In the turret of a demolition robot a hydraulic cylinder pushes against two upright webs with up to 133.6 kN along the machine, half on each; that is at 210 bar, where its relief valve opens. The beam to be designed takes this force across to the two cheeks that hold the arm's pivot. It lies on the turret's steel disc, between cheeks whose inner faces are 139 mm either side of the centre line. The webs are 15 mm thick, with their inner faces 55 mm from the centre line, and meet the beam from behind and reach 88 mm forward over its top. A rotary union behind and the arm's moving foot in front leave about 120 mm along the machine. One per machine, so 100 a year.

The webs load the beam 76.5 mm inside the cheeks, so it bends in the level plane: 66,800 x 76.5 = 5.1 kN m, counted as if the disc below didn't help.

A rectangular tube is bought ready, and only has to be sawn to 278 mm and welded in. I take 100 x 50 x 6 mm in S355 and lay it flat, with the 100 mm side along the force. The stress is 5,100,000 / 37,300 = 137 MPa. On edge, the same tube would see about 211 MPa.

Laid flat it is 50 mm high, and its 100 mm fit between the union and the arm's foot. The closed section also resists twist when the webs load it above its middle. It has no holes or cut-outs, so nothing weakens it between webs and cheeks.

The model, in CadQuery:

```python
"""Cross beam, standing on one end: x lies along the machine, y is up, and z runs across from one cheek's inner face to the other's."""

import cadquery as cq

CHEEK_Y = 139
CROSS_BEAM = (100, 50, 6, 9)


def oblong(length, width, r, t):
    """A block on z = 0 with its upright edges rounded."""
    return cq.Workplane("XY").rect(length, width).extrude(t).edges("|Z").fillet(r)


width, height, wall, r = CROSS_BEAM

result = oblong(width, height, r, 2 * CHEEK_Y).cut(
    oblong(width - 2 * wall, height - 2 * wall, r - wall, 2 * CHEEK_Y)
)
```
